Coloured lights on a toy quadcopter's board should glow through a smooth cover on its top. Datum: floor centre, z up, mm; total height may be 55. Wires inside rise to z 41.5 within 13 of the centre.

The cover rests at z 36.9 on the body's four ledges, which lie on the x and y axes. They stand inside the top of a round polypropylene wall, 18.2 in radius, 0.8 thick and 11.9 high, which can spring outward. Each ledge is 1.0 thick, with its inner edge at radius 16.8, between cheeks 6.4 apart. It must go on there without tools and stay on. A guard ring comes down over it afterwards: bore radius 18.5, recess radius 19.9 with its roof at z 37.8. Four lips in that bore, 6 wide, on the diagonals, reach in to radius 17.85 with their tops at z 38.7, and must find something to catch under.

A finger may press 10 N on the crown. 100,000 a year, and it is the face of the product.

White ABS takes the gloss of a polished cavity and spreads the light. A 0.9 mm wall rises to 46.8 mm, well over the wires.

Four tabs, 12 mm wide and 0.9 mm thick, lie between the body's ledges and the guard's ring. Between them the edge is relieved by 0.25 mm, so the dome sits on four seats and each takes 10 / 4 = 2.5 N.

Under each tab hangs a 6 mm wide hook. Its barb reaches radius 17.3 mm, 0.5 mm behind the ledge's edge, and leaves 0.2 mm under the ledge. Bevelled corners help it in between the cheeks. The hook is too short to bend: 0.5 mm over the 1.6 mm from tab to barb would strain it by 1.5 × 0.9 × 0.5 / 1.6² = 26%. The body's wall springs out instead. Taken as a ring with I = 11.9 × 0.8³ / 12 = 0.51 mm⁴ and E = 1300 MPa, it needs 0.5 × 1300 × 0.51 / (0.0061 × 17.8³) = 9.6 N at each ledge, and somewhat more because its foot is held. 9.6 N puts 9.6 × 1.6 / (6 × 0.9² / 6) = 19 MPa on the hook; ABS yields at about 40 MPa. The barbs are undercuts, so the mould has four slides; snapping in saves screws on the visible face.

Solid roots behind the hooks would spoil that face. From radius 15.7 to 18.3 mm the ABS would be 2.6 mm thick against 0.9 mm beside it, so the gloss would sink there and the light would show a shadow. Each root is therefore cored out from inside, 5 mm wide and from z 37.8 up; that leaves the 0.9 mm wall, a 0.9 mm shelf that carries the hook and a 0.5 mm rib at each side. The ribs stop at z 39.2, behind the guard's ring, so that they draw no lines on the lit face. Shelf and ribs together have I = 2.1 mm⁴ and take 9.6 × 2.3 × 1.6 / 2.1 = 17 MPa, less than the hook. The coring takes four lifters besides the slides.

On the diagonals, notches 6.4 mm wide take the ring's lips. Their roofs at 38.9 mm stand 0.2 mm over the lips and hold the ring down.

CAD program (CadQuery, mm):

```python
"""Dome."""

import math
import cadquery as cq

FIT = 0.2  # play between two mouldings
DRAFT = 1.0
RIM_R = 65
RING_FLANGE_Z = 37.8
RING_LIP_W = 6
RING_LIP_TOP = 38.7
DOME_R, DOME_Z, DOME_TOP, DOME_WALL = 18.3, 36.9, 46.8, 0.9
DOME_CROWN = [(DOME_R - 0.05, 39.7), (17.2, 41.7), (15.3, 43.5), (12, 45.0), (7, 46.2), (0, DOME_TOP)]
DOME_LINING = [(DOME_R - 0.05 - DOME_WALL, 39.4), (16.45, 41.2), (14.75, 42.8), (11.7, 44.15), (6.9, 45.3), (0, DOME_TOP - DOME_WALL)]
DOME_TAB_W, DOME_TAB_R = 12, 19.7
DOME_RELIEF = 0.25  # between the tabs, so that the dome sits on four seats
HOOK_R, HOOK_W, HOOK_Z, BARB_OUT = 16.6, 6, 33.6, 0.7  # a hook under each tab snaps under one of the body's ledges, here called keepers
HOOK_CORE_W, HOOK_ROOT_TOP = 5, 39.2  # a hook's root is cored from inside, so that the gloss wall doesn't sink; its two ribs end behind the guard's ring
KEEPER_T = 1.0
BARB_Z = DOME_Z - KEEPER_T - FIT


def crosswise(width):
    """A tall cross of two bars, which cuts four pieces of that width from a ring."""
    bar = cq.Workplane("XY").rect(2 * RIM_R, width).extrude(DOME_TOP)
    return bar.union(bar.rotate((0, 0, 0), (0, 0, 1), 90))


def dome_notches():
    """The notches in the dome's wall that take the lips of the guard's ring."""
    return (
        cq.Workplane("XY", origin=(0, 0, RING_LIP_TOP + FIT))
        .polarArray(DOME_R - DOME_WALL / 2, 45, 360, 4)
        .rect(3, RING_LIP_W + 2 * FIT)
        .extrude(-3, taper=-3 * DRAFT)
    )


def turned(points):
    """A profile (r, z) turned about z."""
    return (
        cq.Workplane("XZ")
        .polyline(points)
        .close()
        .revolve(360, (0, 0, 0), (0, 1, 0))
        .rotate((0, 0, 0), (0, 0, 1), 45)
    )


inner, barb = HOOK_R - DOME_WALL, HOOK_R + BARB_OUT
hooks = turned([(inner, HOOK_Z), (HOOK_R - 0.2, HOOK_Z), (barb, BARB_Z - 0.4), (barb, BARB_Z), (HOOK_R, BARB_Z), (HOOK_R, DOME_Z), (DOME_R - 0.5, DOME_Z), (DOME_R - 0.5, HOOK_ROOT_TOP),
                (inner - 0.1, HOOK_ROOT_TOP)]).intersect(crosswise(HOOK_W))
cores = (
    cq.Workplane("XY", origin=(0, 0, RING_FLANGE_Z))
    .polarArray(HOOK_R, 0, 360, 4)
    .rect(4, HOOK_CORE_W)
    .extrude(HOOK_ROOT_TOP - RING_FLANGE_Z + 1)
)
hooks = hooks.cut(cores)  # leaves a shelf and two ribs
lead_in = (
    cq.Workplane("YZ", origin=(HOOK_R, 0, HOOK_Z))
    .pushPoints([(-HOOK_W / 2, 0), (HOOK_W / 2, 0)])
    .polygon(4, math.sqrt(2))
    .extrude(1.5, both=True)
)
for angle in (0, 90, 180, 270):
    hooks = hooks.cut(lead_in.rotate((0, 0, 0), (0, 0, 1), angle))  # lead-in between the keeper's cheeks

tabs = turned([
    (DOME_R - DOME_WALL + 0.05, DOME_Z),
    (DOME_TAB_R, DOME_Z),
    (DOME_TAB_R, RING_FLANGE_Z),
    (DOME_R - DOME_WALL + 0.05, RING_FLANGE_Z),
]).intersect(crosswise(DOME_TAB_W))

dome = (
    cq.Workplane("XZ")
    .moveTo(*DOME_CROWN[0])
    .spline(DOME_CROWN[1:], tangents=[(-0.33, 0.94), (-1, 0)], scale=False, includeCurrent=True)
    .lineTo(*DOME_LINING[-1])
    .spline(DOME_LINING[-2::-1], tangents=[(1, 0), (0.33, -0.94)], scale=False, includeCurrent=True)
    .lineTo(DOME_R - DOME_WALL, DOME_Z + DOME_RELIEF)
    .lineTo(DOME_R, DOME_Z + DOME_RELIEF)
    .close()
    .revolve(360, (0, 0, 0), (0, 1, 0))
    .union(tabs)
    .union(hooks)
    .cut(dome_notches())
)

result = dome
```
